Servo gear train, second wheel. It is driven low down, close to the deck, and must turn a pinion that sits much higher on the same axis. Datum: deck surface z = 0, on the wheel's axis; mm.

- Driving pinion: 12 teeth, module 0.3, 20°, shift +0.4, axis 9 away, teeth z 1.1–2.85. Ratio 4:1.
- Carried pinion: hardened knurled spigot, Ø3.08 over the crests, from its shoulder at z 7 down to z 4.65.
- A fixed hood stands on the axis: Ø6.4 and 0.15 off centre up to z 2.5, then Ø3.6 up to z 4.5.
- Another pinion, Ø6.15, turns 9 away from z 2.95 upwards.
- Other gears turn below z 1.1 and above z 7.4.
- The wheel floats 0.1 up and 0.15 down.
- Torque 0.126 N·m at stall, 960 rpm; greased. 100,000 yearly.

The teeth have to be at the bottom and the grip at the top, with a fixed hood between them. A hat does this: a toothed brim, a hollow body over the hood and a thick crown.

The brim has 48 teeth of module 0.3, shifted −0.4 to keep the 9 mm centres. It is 1.1 mm wide. At stall a tooth carries 0.126 / 0.0072 = 17.5 N, light enough for brass, which turns and hobs quickly and lets the hard knurl bite.

The body is Ø10 outside and passes the neighbouring pinion with 0.9 mm of room. Inside it is Ø8, which leaves 0.65 mm at the hood. Being smaller than the Ø13.4 tooth root, the body also lets the hob run past.

The crown is 2.25 mm thick and, below the 0.2 mm lead-in of its bore, grips the spigot over 2.05 mm. Crown, rim and bore are turned in one holding, so the teeth run true to the pin.

The model, in CadQuery:

```python
"""Second wheel. A hat that stands over the fixed hood and lifts its pinion to the top level.
z = 0 is the underside of the brim, 1.5 above the deck."""

from math import acos, cos, pi, radians, sin, tan
import cadquery as cq

LEAD_IN = 0.3
MOUTH = 0.2  # lead-in of the smallest bores; with the chamfer of what enters it comes to 0.3 or more
PRESSURE_ANGLE, SHIFT, BACKLASH = 20, 0.4, 0.02
SECOND_WHEEL = dict(module=0.3, teeth=48, shift=-SHIFT)


def tip_d(module, teeth, shift):
    return module * (teeth + 2 + 2 * shift)


def root_d(module, teeth, shift):
    return tip_d(module, teeth, shift) - 4.5 * module


FINE_BORE = 3
SECOND_B = 1.1
HAT_D, HAT_ROOM, HAT_H, HAT_CROWN = 10, 8, 5.5, 2.25


def tooth_plan(module, teeth, shift, angle=PRESSURE_ANGLE, backlash=BACKLASH):
    """Involute teeth, the first of them on +x."""
    pressure = radians(angle)
    base = module * teeth / 2 * cos(pressure)
    tip, root = tip_d(module, teeth, shift) / 2, root_d(module, teeth, shift) / 2
    thick = module * (pi / 2 + 2 * shift * tan(pressure)) - backlash

    def half_angle(r):
        roll = acos(min(base / r, 1))
        return thick / (module * teeth) + tan(pressure) - pressure - tan(roll) + roll

    def at(r, angle):
        return r * cos(angle), r * sin(angle)

    foot, step = max(base, root), 2 * pi / teeth
    radii = [foot + (tip - foot) * k / 4 for k in range(5)]
    plan = cq.Workplane("XY").moveTo(*at(root, -half_angle(foot)))
    for tooth in range(teeth):
        mid = tooth * step
        if foot > root:
            plan = plan.lineTo(*at(foot, mid - half_angle(foot)))
        plan = (
            plan.spline([at(r, mid - half_angle(r)) for r in radii[1:]], includeCurrent=True)
            .threePointArc(at(tip, mid), at(tip, mid + half_angle(tip)))
            .spline([at(r, mid + half_angle(r)) for r in radii[-2::-1]], includeCurrent=True)
        )
        if foot > root:
            plan = plan.lineTo(*at(root, mid + half_angle(foot)))
        plan = plan.threePointArc(at(root, mid + step / 2), at(root, mid + step - half_angle(foot)))
    return plan.close()


wheel = (
    cq.Workplane("XY")
    .circle(HAT_D / 2)
    .extrude(HAT_H)
    .faces(">Z")
    .edges()
    .chamfer(LEAD_IN)
    .union(tooth_plan(**SECOND_WHEEL).extrude(SECOND_B))
    .cut(cq.Workplane("XY").circle(HAT_ROOM / 2).extrude(HAT_H - HAT_CROWN))
    .cut(cq.Workplane("XY").circle(FINE_BORE / 2).extrude(HAT_H))
)
wheel = wheel.faces(">Z").edges(cq.selectors.RadiusNthSelector(0)).chamfer(MOUTH)

result = wheel
```
